Each rotor of a six-rotor drone is carried by a fixed inner arm and a folding outer one. This is the inner arm; 18,000 are needed a year. Distances are from the drone's centre.

- Two flat plates, 40 mm apart, hold the root. M4 bolts come through the lower one at 76 and 112 mm, with heads of 7 mm inside the arm, put in from above. M4 screws come through the upper one at 67, 85 and 103 mm.
- M3 studs screw in from above at 94 and 138 mm.
- A fold joint's socket begins at 261 mm and ends at 316 mm. It takes a section 37 wide and 40 high, with corners cut 10 mm at 45°. Six M3 screws enter at 275 and 303 mm, from above and from both sides.
- Two 4.4 mm leads and one of 2.5 mm run inside, with slack.
- The rotor lifts with 111 N at 702 mm.
- Fertiliser, pesticide and wet.

The section is the same from end to end and every thread lies on one of three lines, which suits an extrusion. I take 6063-T6, sawn to 265 mm, so it runs from 51 mm to the socket's floor.

The wall is 1.5 mm, too thin for threads. A land inside the top makes it 4.5 mm thick for the M4 and M3 threads, and one in each side makes it 3.5 mm for the joint's screws. The middle stays open for the leads.

At the outer root bolt the moment is 111 N x 0.59 m = 65 N m. The section there, less its holes, has about 1,600 mm³, so the stress is near 41 MPa, far below yield.

Over each root bolt a 7.5 mm hole in the top passes the bolt's head. All holes are drilled in one jig, and anodising protects the arm from the chemicals.

The model, in FreeCAD:

```python
"""Inner arm. x runs outward from its inner end, which lies 51 mm from the drone's centre; z is up, from the middle of its height."""

from math import sqrt
import FreeCAD as App
import Part
from FreeCAD import Vector

ROOT_BOLT_R, TOP_SCREW_R, DAMPER_R, CANOPY_SCREW_R = (76, 112), (67, 85, 103), 94, 138
ARM_PLATE_HOLE = 4.2
ARM_W, ARM_H, ARM_CHAMFER, ARM_WALL, ARM_LENGTH, ARM_CORNER_R = 37, 40, 10, 1.5, 265, (2, 1)
LAND_W, LAND_T, TOP_LAND_W, TOP_LAND_T, KEY_HOLE = 6, 3.5, 9, 4.5, 7.5  # lands inside the arm take its threads; holes over the root bolts pass their heads
HINGE_R = 325
SOCKET_FLOOR = -9
ARM_START = HINGE_R + SOCKET_FLOOR - ARM_LENGTH
JOINT_SCREW_X = (-50, -22)


def octagon(grow=0.0):
    """The inner arm's section, grown all round."""
    w, h, c = ARM_W / 2 + grow, ARM_H / 2 + grow, ARM_CHAMFER + grow * (2 - sqrt(2))
    right = [(w - c, -h), (w, c - h), (w, h - c), (w - c, h)]
    points = [Vector(0, y, z) for y, z in right + [(-y, -z) for y, z in right]]
    return Part.Face(Part.makePolygon(points + points[:1]))


def bar(section, corner_r):
    """A section extruded over the arm's length, its long edges rounded."""
    solid = section.extrude(Vector(ARM_LENGTH, 0, 0))
    return solid.makeFillet(corner_r, [e for e in solid.Edges if abs(e.Length - ARM_LENGTH) < 1e-6])


def hole(at, along, d, depth):
    """A drilled hole."""
    return Part.makeCylinder(d / 2, depth + 1, at - along, along)


UP, DOWN = Vector(0, 0, 1), Vector(0, 0, -1)
TOP, BOTTOM = ARM_H / 2, -ARM_H / 2

holes = []
for r in ROOT_BOLT_R:
    holes.append(hole(Vector(r - ARM_START, 0, TOP), DOWN, KEY_HOLE, 7))
    holes.append(hole(Vector(r - ARM_START, 0, BOTTOM), UP, ARM_PLATE_HOLE, 7))
for d, radii in ((4, TOP_SCREW_R), (3, (DAMPER_R, CANOPY_SCREW_R))):
    for r in radii:
        holes.append(hole(Vector(r - ARM_START, 0, TOP), DOWN, d, 8))
for screw_x in JOINT_SCREW_X:
    x = HINGE_R - ARM_START + screw_x
    holes.append(hole(Vector(x, 0, TOP), DOWN, 3, 7))
    for side in (1, -1):
        holes.append(hole(Vector(x, side * ARM_W / 2, 0), Vector(0, -side, 0), 3, 7))

lands = [
    Part.makeBox(ARM_LENGTH, TOP_LAND_W, TOP_LAND_T, Vector(0, -TOP_LAND_W / 2, ARM_H / 2 - TOP_LAND_T)),
    Part.makeBox(ARM_LENGTH, LAND_T, LAND_W, Vector(0, ARM_W / 2 - LAND_T, -LAND_W / 2)),
    Part.makeBox(ARM_LENGTH, LAND_T, LAND_W, Vector(0, -ARM_W / 2, -LAND_W / 2)),
]

arm = bar(octagon(), ARM_CORNER_R[0]).cut(bar(octagon(-ARM_WALL), ARM_CORNER_R[1]))
arm = arm.multiFuse(lands).removeSplitter()
arm = arm.cut(holes)

result = arm
Part.show(result)
```
